A robot's cable harness rises through a fixed steel tube in the middle of its first axis. We need a lining that keeps the harness off the steel. Measured from the tube's lower end, the tube is 137 mm long with a 40 mm bore. A plastic bush fills the lowest 14 mm and has a 35 mm bore. Over the tube sits a conduit elbow that turns with the first axis; its ledge, with a 34 mm bore, lies 1 mm above the tube's top. The harness is a braided bundle 20 mm across. It twists up to 165° each way, thousands of times a day, and rubs as it goes. During assembly its largest plug needs a free passage of 32 mm. The inside stays dry and cannot be greased. Nothing may work loose or creep out of the top. We build 1,000 robots a year, one lining in each.

The harness rubs dry for the robot's whole life, so the lining is acetal, which slides well without grease and does not cut a braid.

It is a plain sleeve 123 mm long, which fills the tube from the bush to the top. Once pressed in, its bore is 35 mm, the same as the bush, so there is no step for the braid to catch on, and the 32 mm plug still passes. That leaves a wall of about 2.5 mm.

The outside is 40.3 mm for a 40 mm bore. The press fit squeezes the sleeve by 0.3 / 40 = 0.75 %, and closes its bore from 35.3 mm to 35 mm. An outside of 40.08 mm, a squeeze of 0.08 / 40 = 0.2 %, would hold it when new but not for life. Acetal shrinks about 0.01 % more than steel for each degree of cooling, so 20 degrees would undo that fit, and fewer once the plastic has relaxed. The sleeve could then turn with the harness and climb 1 mm, until it rubs on the elbow. With half of the 0.75 % relaxed, it still takes about 37 degrees of cooling to free the sleeve. It is chilled in a freezer before it is pressed in. All four edges have a 0.8 mm chamfer: the outer ones lead it into the tube, the inner ones spare the harness.

It is turned from acetal tube. At 1,000 a year a mould for so plain a shape would not pay.

The model, in build123d:

```python
"""Tube liner. z runs up from the underside of the robot's base; the steel tube's lower end is at z = 194."""

import math
from typing import NamedTuple
from build123d import *

O, X, Y, Z = Vector(0, 0, 0), Vector(1, 0, 0), Vector(0, 1, 0), Vector(0, 0, 1)
POINT = 140  # angle of a drill's point
FIT = 0.04  # clearance of a pilot or a slip fit, taken off the shaft
LEAD_IN, RAMP = 0.5, 15  # the chamfer of a seat, and the slope that leads a lip onto its track
CORD_ROOM = 1.5


def facing(at, out, x=None):
    return Plane(at, x_dir=x or (Y if abs(out.X) > 0.5 else X), z_dir=out)


def on(at, out, x=None, turn=0):
    """The place of a piece whose own z axis points along out."""
    return Location(facing(at, out, x)) * Rot(0, 0, turn)


class Round(NamedTuple):
    """A turned shape, outside and inside, each as station, diameter, station, diameter, ..., station."""
    outside: tuple
    inside: tuple = ()
    edge: float = 0.3
    ramp: float = 0  # length of a lip's lead-in, at the first station


BASE_SEAT = 200
TUBE_SEAT_D = 62
TUBE_SEAT_DEEP = 6
TUBE_FOOT, TUBE_TOP = BASE_SEAT - TUBE_SEAT_DEEP, 331
CABLE_TUBE = Round((TUBE_FOOT, TUBE_SEAT_D - FIT, BASE_SEAT - CORD_ROOM, 56.5, BASE_SEAT, 45, TUBE_TOP), (TUBE_FOOT, 40, TUBE_TOP), 0.8)
BUSH_BORE = 35
BUSH_IN = 14
LINER_PRESS = 0.3  # on the liner's outside; the press closes its bore by as much
TUBE_LINER = Round((TUBE_FOOT + BUSH_IN, CABLE_TUBE.inside[1] + LINER_PRESS, TUBE_TOP), (TUBE_FOOT + BUSH_IN, BUSH_BORE + LINER_PRESS, TUBE_TOP), 0.8)  # keeps the harness off the steel


def steps(row):
    """(diameter, from, to) for each step of a turned outside or inside."""
    return [(row[k], row[k - 1], row[k + 1]) for k in range(1, len(row), 2)]


def contour(row, edge, way, ramp=0):
    """Points (radius, station) along an outside (way 1) or inside (way -1), with every free edge chamfered."""
    points, found = [], steps(row)
    for k, (d, start, end) in enumerate(found):
        rise = [way * (d - found[j][0]) / 2 if 0 <= j < len(found) else d for j in (k - 1, k + 1)]
        r = d / 2
        points += [(r - way * edge, start), (r, start + edge)] if d and rise[0] > edge else [(r, start)]
        points += [(r, end - edge), (r - way * edge, end)] if d and rise[1] > edge else [(r, end)]
    if ramp:
        points[:2] = [(row[1] / 2 - ramp * math.tan(math.radians(RAMP)), row[0]), (row[1] / 2, row[0] + ramp)]
    return points


def spin(points, at=O, along=Z, mode=Mode.ADD, corners=()):
    """Revolves an outline of (radius, station); corners: (point, radius) to round."""
    across = facing(at, along).x_dir
    with BuildSketch(Plane(at, x_dir=across, z_dir=across.cross(along))) as half:
        with BuildLine():
            Polyline(*points, close=True)
        make_face()
        for point, radius in corners:
            fillet(half.vertices().sort_by_distance(point)[0], radius)
    revolve(half.sketch.faces(), Axis(at, along), mode=mode)


def turned(shape, at=O, along=Z, mode=Mode.ADD):
    inside = shape.inside or (shape.outside[0], 0, shape.outside[-1])
    spin(contour(shape.outside, shape.edge, 1, shape.ramp) + contour(inside, shape.edge, -1)[::-1], at, along, mode)


def drill(*groups):
    for holes in groups:
        r, core = holes.d / 2, holes.core / 2
        if holes.blind:
            tip = holes.drilled + core / math.tan(math.radians(POINT / 2))
            end = [(r, holes.depth), (core, holes.depth), (core, holes.drilled), (0, tip)]
        else:
            depth = holes.depth + LEAD_IN * (holes.kind != "flat")
            end = [(r, depth), (0, depth)]
        half = Face(Wire.make_polygon([(x, 0, -z) for x, z in dict.fromkeys([(0, -LEAD_IN), (r, -LEAD_IN), *end])]))
        tool = Solid.revolve(half, 360, Axis.Z)
        add([tool.moved(on(p, holes.out)) for p in holes.at], mode=Mode.SUBTRACT)


def round_piece(shape, *holes):
    with BuildPart() as piece:
        turned(shape)
        drill(*holes)
    return piece.part


result = round_piece(TUBE_LINER)
```
